Behind the shoulder of a palletizing robot, a crank ends in a level seat of 130 × 160 mm with four M16 threads 32 mm fore and aft and 59 mm to each side of its middle, and two 16 mm dowels at 59 mm to each side; the weight that sits there must bring at least 200 kg, as far back as it can, and swings through 140°. From the seat's middle there is room for 80 mm forward, 430 mm back, 120 mm up, 310 mm down and 325 mm to each side, but a rod 66 mm thick sweeps through the middle plane above the seat. On the robot's left, from 188 mm out, a spring balancer 220 mm thick leaves less room on top: at full swing its underside lies 17 mm above the seat's level 70 mm behind the middle, and from there rises by 15° toward the back and falls as steeply toward the front. Our foundry pours walls of 60 mm at most, and 400 robots a year each need one.

Mass at the lowest price means grey iron, sand cast. A solid block would be far thicker than the 60 mm that this foundry pours, so one stout core, open along the underside, leaves a room of about 18 litres. Steel shot in resin fills it later with some 95 kg. The casting's 24 litres of iron weigh some 170 kg, so casting and filling come to an estimated 265 kg, to be weighed.

The body is 600 mm wide and reaches 390 mm back, 103 mm up and 274 mm down. Its top slopes down toward both ends, and so passes the balancer with some 45 mm to spare. A slot 80 mm wide lets the rod through with 7 mm to each side, and splits the front into two tongues that lie on the crank.

The underside of the tongues is milled as the seat. Screw seats 73 mm above it give the M16 screws a long, springy grip. The dowel holes have 0.1 mm of play, so the heavy piece drops on without jamming. Two M16 threads on top, 212 mm behind the seat's middle, take lifting eyes near the centre of gravity.

CAD program (build123d, mm):

```python
"""Counterweight. From the seat's middle X points forward, Y up and Z to the robot's right; only the rod's way is drawn from the crank's pivot."""

import math
from collections import namedtuple
from functools import cache
from build123d import *

Eye = namedtuple("Eye", "x y r")  # in an outline: an arc about this point; a plain (x, y, r) is a corner rounded by r
Seat = namedtuple("Seat", "name x y d mouth floor lead on long wide", defaults=(1, Plane.XY, 0, 0))  # a milled bore or face
Drilling = namedtuple("Drilling", "at along d depth tap thread ream pitch sink", defaults=(0, 0, False, 0, 0))
PLAN = Plane(origin=(0, 0, 0), x_dir=(1, 0, 0), z_dir=(0, 1, 0))  # a link seen from above
SIDES = (1, -1)  # near, far
STOCK, DRAFT = 4, 2
COUNTERSINK = 0.5  # breaks the mouth of a hole that stays open in a flat face
PITCH = {3: 0.5, 4: 0.7, 5: 0.8, 6: 1, 8: 1.25, 10: 1.5, 12: 1.75, 16: 2, 20: 2.5, 24: 3, 40: 1.5, 60: 2, 70: 2, 208: 3}
PORT_PITCH = {10: 1, 12: 1.5, 20: 1.5, 30: 1.5}  # ports for plugs, couplings and breathers: DIN 3852-1, ISO 9974-1
CLEAR = {3: 3.4, 4: 4.5, 5: 5.5, 6: 6.6, 8: 9, 10: 11, 12: 13.5, 16: 17.5, 20: 22, 24: 30}
DOWELS = {8: 20, 12: 30, 16: 40}  # diameter: length; each is pressed half way into one piece
CRANK_HALF = 80
ROD_GAP = 40
WEIGHT_TILT = 15
WEIGHT_SEAT = (-650, -14)
WEIGHT_SCREWS, WEIGHT_DOWELS = [(x, y) for x in (-32, 32) for y in (-59, 59)], [(0, -59), (0, 59)]
WEIGHT_EYES = [(-212, -85), (-212, 85)]  # threads for lifting eyes, over the centre of gravity
WEIGHT_ROWS = {0: [(-62, 103), (-390, 103), (-365, -83), (-285, -274), (-142, -274)], 125: [(-62, 103), (-378, 103), (-353, -80), (-273, -274), (-131, -274)],  # about the seat's middle
               200: [(-70, 1), (-347, 44), (-324, -114), (-254, -274), (-115, -274)], 300: [(-76, -51), (-308, 15), (-277, -132), (-211, -274), (-104, -274)]}
WEIGHT_CORE = {60: [(-134, -30), (-332, -18), (-314, -78), (-222, -310), (-188, -310)], 80: [(-105, 62), (-339, 60), (-312, -76), (-220, -310), (-186, -310)],
               114: [(-106, 58), (-334, 58), (-308, -76), (-216, -310), (-182, -310)], 180: [(-121, -28), (-304, 4), (-286, -100), (-204, -310), (-170, -310)],
               254: [(-122, -68), (-276, -24), (-256, -116), (-180, -310), (-146, -310)]}
WEIGHT_TONGUE = [(57, -4, 12), (67, 90, 12), (-180, 93, 12), (-154, -5, 12)]
TONGUE_GAP = (-76, 90, -20, 30, 4)  # the rod's way goes right through between the two tongues, and its floor ends 9 thick
WEIGHT_RECESS, WEIGHT_STEP, WEIGHT_LEAN = [(-152, -290, 4), (-60, -290, 4), (-60, -30, 4), (-105, -30, 12)], (-130, -185), 10  # the front is set back between and under its two wings
WEIGHT_RELIEF = [(0, 120, 200), (0, -120, 200), (42, -296, 4), (80, -296, 4), (80, 296, 4), (42, 296, 4)]


def outline(points, inset=0.0):
    """The face inside corners and eyes, which are listed anticlockwise."""
    spots = [(Vector(p[0], p[1]), p.r if isinstance(p, Eye) else 0) for p in points]
    out = [(b - a).normalized().rotate(Axis.Z, -math.degrees(math.acos((ra - rb) / (b - a).length))) for (a, ra), (b, rb) in zip(spots, spots[1:] + spots[:1])]
    arcs = []
    for point, (centre, radius), before, after in zip(points, spots, out[-1:] + out, out):
        if not radius:
            radius = math.copysign(point[2], before.cross(after).Z)
            centre -= (before + after) * (radius / (1 + before.dot(after)))
        arcs.append(Edge.make_tangent_arc(centre + before * (radius - inset), before.rotate(Axis.Z, 90), centre + after * (radius - inset)))
    return Face(Wire([edge for arc, following in zip(arcs, arcs[1:] + arcs[:1]) for edge in (arc, Edge.make_line(arc @ 1, following @ 0))]))


def oblong(x0, x1, y0, y1, r):
    return [(x0, y0, r), (x1, y0, r), (x1, y1, r), (x0, y1, r)]


def slab(points, z0, z1, edge=0.0, draft=DRAFT, on=Plane.XY):
    """An outline drawn from z0 to z1 with draft, its far edge rounded."""
    with BuildPart() as part:
        extrude(Pos(0, 0, z0) * outline(points), abs(z1 - z0), dir=(0, 0, 1), taper=draft)
        if edge:
            fillet(part.faces().sort_by(Axis.Z)[-1].edges(), edge)
    return on.location * (part.part if z1 > z0 else part.part.mirror(Plane.XY.offset(z0)))


def twin_slab(points, half, edge=0.0, draft=DRAFT, middle=0.0):
    """A slab to each side of a parting plane."""
    return slab(points, middle, middle + half, edge, draft) + slab(points, middle, middle - half, edge, draft)


def lathed(points, radius=0.0):
    """The solid of revolution of (r, z) points about Z; radius rounds the corners between its ends."""
    with BuildPart() as part:
        with BuildSketch(Plane.XZ) as section:
            Polygon(*points, align=None)
            if radius:
                low, high = min(z for _, z in points), max(z for _, z in points)
                fillet([v for v in section.vertices() if v.X > 0 and low + 0.01 < v.Y < high - 0.01], radius)
        revolve(axis=Axis.Z)
    return part.part


def faced(name, at, d, z, side=1, on=Plane.XY, long=0, wide=0, stock=STOCK):
    """A face at z that is milled from that side."""
    return Seat(name, *at[:2], d, z + side * (stock + 1), z, 0, on, long, wide)


def tapped(size, thread, points, z, side=1, on=Plane.XY, depth=None, port=False):
    """Tapped holes in a face at z that looks toward side; a port has the fine pitch."""
    pitch = (PORT_PITCH if port else PITCH)[size]
    return [Drilling(on.from_local_coords((x, y, z)), on.z_dir * -side, round(size - pitch + 0.01, 1), depth or thread + 3 * pitch, size, thread, pitch=pitch) for x, y in points]


def drilled(d, depth, points, z, side=1, on=Plane.XY, ream=False):
    return [Drilling(on.from_local_coords((x, y, z)), on.z_dir * -side, d, depth, ream=ream) for x, y in points]


def countersunk(holes):
    return [hole._replace(sink=(hole.tap or hole.d) + 2 * COUNTERSINK) for hole in holes]


def seat_room(seat):
    """What the cutter takes out, with the lead-in chamfer at the mouth."""
    r, depth = seat.d / 2, abs(seat.mouth - seat.floor)
    if seat.long or seat.wide:
        room = slab(oblong(-seat.long / 2, seat.long / 2, -seat.wide / 2, seat.wide / 2, r), 0, depth, draft=0)
    else:
        room = lathed([(0, 0), (r, 0), *([(r, depth - seat.lead)] if seat.lead else []), (r + seat.lead, depth), (0, depth)])
    return seat.on.location * Plane((seat.x, seat.y, seat.floor), x_dir=(1, 0, 0), z_dir=(0, 0, seat.mouth - seat.floor)).location * room


def hole_room(hole):
    """A drilled hole with its point; a thread is plain, at its major diameter."""
    r = hole.d / 2
    wall = [(hole.tap / 2, -1), (hole.tap / 2, hole.thread), (r, hole.thread)] if hole.tap else [(r, -1)]
    if hole.sink:
        wall[:1] = [(hole.sink / 2 + 1, -1), (hole.sink / 2 - COUNTERSINK, COUNTERSINK)]
    return Plane(hole.at, z_dir=hole.along).location * lathed([(0, -1), *wall, (r, hole.depth), (0, hole.depth + 0.6 * r)])


def machine(seats=(), holes=()):
    """Cuts seats and holes in the part that is being built."""
    for rooms in ([seat_room(seat) for seat in seats], [hole_room(hole) for hole in holes]):
        if rooms:
            add(rooms, mode=Mode.SUBTRACT, clean=False)


def dowel_holes(d, points, z, side=1, on=Plane.XY, play=0.0):
    return drilled(d + play, DOWELS[d] / 2 + 2, points, z, side, on, ream=True)


ON_CRANK = Pos(WEIGHT_SEAT) * Rot(0, 0, -WEIGHT_TILT)
WEIGHT_GRIP = 73
WEIGHT_SEATS = [faced("seat", (0, 0), 24, 0, -1, PLAN, 140, 190, 6), *[faced("screw seat", at, 28, WEIGHT_GRIP, on=PLAN, stock=19) for at in WEIGHT_SCREWS]]
WEIGHT_HOLES = drilled(CLEAR[16], 104, WEIGHT_SCREWS, 0, -1, PLAN)
WEIGHT_FITTINGS = [*dowel_holes(16, WEIGHT_DOWELS, 0, -1, PLAN, 0.1), *countersunk(tapped(16, 28, WEIGHT_EYES, WEIGHT_ROWS[0][0][1], on=PLAN))]


@cache
def rod_way():
    """The gap in crank and counterweight that the parallel rod sweeps."""
    return twin_slab([(-1060, 120, 10), (-600, -30, 40), (-575, -130, 10), (-420, -130, 10), (-410, -30, 30), (-200, 48, 10), (-200, 260, 10), (-1060, 260, 10)], ROD_GAP, 8, 0)


@cache
def weight_body():
    wires = [Pos(0, 0, z) * outline([(x, y, r) for (x, y), r in zip(row, (20, 24, 600, 22, 22))]).outer_wire() for z, row in WEIGHT_ROWS.items()]
    with BuildPart() as part:
        add(Solid.make_loft(wires[1:]))
        fillet(part.faces().sort_by(Axis.Z)[-1].edges(), 12)
        add(Solid.make_loft(wires[:2]))
        mirror(about=Plane.XY)
        add(twin_slab(WEIGHT_TONGUE, CRANK_HALF, 6))
        add([twin_slab(WEIGHT_RECESS, 132, 3, 0), Pos(WEIGHT_STEP) * Rot(0, 0, -WEIGHT_LEAN) * slab(WEIGHT_RELIEF, -120, 0, 3, 0, PLAN)], mode=Mode.SUBTRACT)
    return part.part


def weight_core(inset=0.0):
    rows = sorted((side * z, row) for z, row in WEIGHT_CORE.items() for side in SIDES)
    return Solid.make_loft([Pos(0, 0, z) * outline([(x, y, 10) for x, y in row], inset).outer_wire() for z, row in rows], ruled=True)


@cache
def weight_rooms():
    return [ON_CRANK.inverse() * rod_way() + twin_slab(oblong(*TONGUE_GAP), ROD_GAP, draft=0), weight_core()]


@cache
def make_counterweight():
    with BuildPart() as part:
        add(weight_body())
        add(weight_rooms(), mode=Mode.SUBTRACT)
        machine(WEIGHT_SEATS, [*WEIGHT_HOLES, *WEIGHT_FITTINGS])
    return part.part


result = make_counterweight()
```
